Battery modules need a cover that closes their top and sides, keeps the cooling air inside and goes on without tools. Measured from the underside and from the back of the front panel, the steel tray is 377 mm wide and 830 mm deep, with a rear wall 230 mm high but sides of only 50 mm; each side has 6.2 mm holes 32 mm up, at 115, 315, 515 and 715 mm, and 11 mm sling holes 34 mm up, at 30 and 800 mm, which must stay usable. The tray is powder coated, and an earth lead from the back of its front panel must bond the lid; it meets the lid's top 40 mm behind the panel and 140 mm left of the middle, seen from the front. The contents reach 226.6 mm, and up to 229.8 mm at 68 and 410 mm from the front, while the rack leaves 385 mm between its sides and 237.5 mm in height; 9600 modules are built a year, and each must stay light enough for a 150 kg lift table.

With tray sides only 50 mm high, the lid has to form most of the module's flanks. It is a hood of 0.8 mm DC01, punched on a turret, folded and powder coated, and weighs about 4 kg. Its skirts reach down to 16 mm above the underside. Over them it is 378.7 mm wide, which leaves 3 mm to the rack on each side.

Four pegs in each skirt, 5 mm wide, snap into the tray's holes. They are half-sheared from the sheet, 0.45 mm high, so they need no extra parts. The skirts are folded slightly past square and press the pegs home. Pegs of 6 mm wouldn't enter once both parts are coated: with 0.07 mm of powder on each face they would be 6.14 mm wide, and the holes 6.06 mm. Those of 5 mm have 0.9 mm of play, enough for the folds' scatter too.

A thin top this wide would drum and sag. Four cross beads, 2 mm deep, stiffen it. They reach down to 228 mm, above the contents, and lie clear of the two higher spots.

Holes of 16 mm leave the tray's sling holes free.

The lid's coat insulates it from the tray: without the earth lead a fault could leave it live, in a string of 1229 V. So a 6.3 mm push-on tab is spot welded under its top where the lead ends, and masked from the coat. It hangs down to 219 mm, lower than the contents reach, but they leave the first 65 mm behind the front panel free there. The lead goes on by hand while the lid's front is held 60 mm up. That takes a lead 110 mm long, 20 mm more than the closed lid needs, which is asked of the lead's designer.

The part in build123d (millimetres):

```python
"""Module lid. Half-sheared pegs inside its skirts snap into the tray's sides, and beads stiffen its top"""

from build123d import *

def grid(us, vs):
    return [(u, v) for u in us for v in vs]


def pair(apart, middle=0):
    return (middle - apart / 2, middle + apart / 2)


def row(count, pitch, middle=0):
    return [middle + (k - (count - 1) / 2) * pitch for k in range(count)]


CASE_W = 377
CASE_D = 830
CASE_H = 232
CASE_T = 2
LID_T, LID_PLAY, LID_LOW, LID_PEG = 0.8, 0.05, 16, 0.45
LID_PEGS, LID_PEG_D = grid(row(4, 200, CASE_D / 2), [32]), 5  # the tray's holes are 6.2, and both parts are coated
HOIST_SPOTS, HOIST_HOLE = grid(pair(CASE_D - 60, CASE_D / 2), [34]), 11  # in both sides, for a four-leg sling; too small for a finger
LID_BEADS, BEAD_L, BEAD_W, BEAD_H = grid([0], row(4, 170, CASE_D / 2)), 200, 8, 2
LID_TAB, TAB_W, TAB_T, TAB_H, TAB_FOOT = (-140, 40), 6.3, 0.8, 11, 14  # push-on tab for the earth lead, spot welded on and masked from the coat
STAND = (Align.CENTER, Align.CENTER, Align.MIN)
HANG = (Align.CENTER, Align.CENTER, Align.MAX)
CUT = Mode.SUBTRACT


def front(y):
    """The plane at y for sketches in (x, z); it looks toward -y."""
    return Plane.XZ.offset(-y)


def side(x):
    """The plane at x for sketches in (y, z); it looks toward +x."""
    return Plane.YZ.offset(x)


def folded(path, t):
    """Section of sheet t thick that lies left of the path, bent at each corner to an inside radius of t."""
    points = [Vector(*p) for p in path]
    ways = [(b - a).normalized() for a, b in zip(points, points[1:])]
    lefts = [Vector(-w.Y, w.X) for w in (ways[0], *ways, ways[-1])]
    others = [p + (a + b) * (t / (1 + a.dot(b))) for p, a, b in zip(points, lefts, lefts[1:])]
    bends = [(q, p) if a.cross(b).Z > 0 else (p, q) for p, q, a, b in zip(points[1:], others[1:], ways, ways[1:])]
    with BuildSketch() as section:
        Polygon(*points, *reversed(others), align=None)
        for corners, radius in zip(zip(*bends), (t, 2 * t)):
            fillet([v for v in section.vertices() if any((Vector(v) - c).length < 0.001 for c in corners)], radius)
    return section.sketch


def hood(w, low, high, t):
    """Section of a channel that is open downward."""
    return folded([(w / 2, low), (w / 2, high), (-w / 2, high), (-w / 2, low)], t)


def drill(plane, spots, d, depth=None):
    with Locations(*[plane * Pos(*spot) for spot in spots]):
        Hole(d / 2, depth)


def pegs(plane, spots, d, h):
    with Locations(*[plane * Pos(*spot) for spot in spots]):
        Cylinder(d / 2, abs(h), align=STAND if h > 0 else HANG)


inside, top = CASE_W / 2 + LID_PLAY, CASE_H - CASE_T + LID_T
with BuildPart() as bead:
    with BuildSketch():
        RectangleRounded(BEAD_L + 2 * BEAD_H, BEAD_W + 2 * BEAD_H, 2 * BEAD_H)
    extrude(amount=-BEAD_H, taper=45)
with BuildPart() as lid:
    extrude(front(CASE_D) * hood(2 * (inside + LID_T), LID_LOW, top, LID_T), CASE_D - 0.5)
    drill(side(0), HOIST_SPOTS, HOIST_HOLE + 5)
    for sign in (-1, 1):
        pegs(side(sign * inside), LID_PEGS, LID_PEG_D, -sign * LID_PEG)
        drill(side(sign * (inside + LID_T)), LID_PEGS, LID_PEG_D, LID_PEG)
    for z, mode in ((top - LID_T, Mode.ADD), (top, CUT)):
        with Locations(*[(x, y, z) for x, y in LID_BEADS]):
            add(bead.part, mode=mode)
    (tab_x, tab_y), under = LID_TAB, top - LID_T
    extrude(side(tab_x) * folded([(tab_y + TAB_FOOT, under), (tab_y, under), (tab_y, under - TAB_H)], TAB_T), TAB_W / 2, both=True)

result = lid.part
```
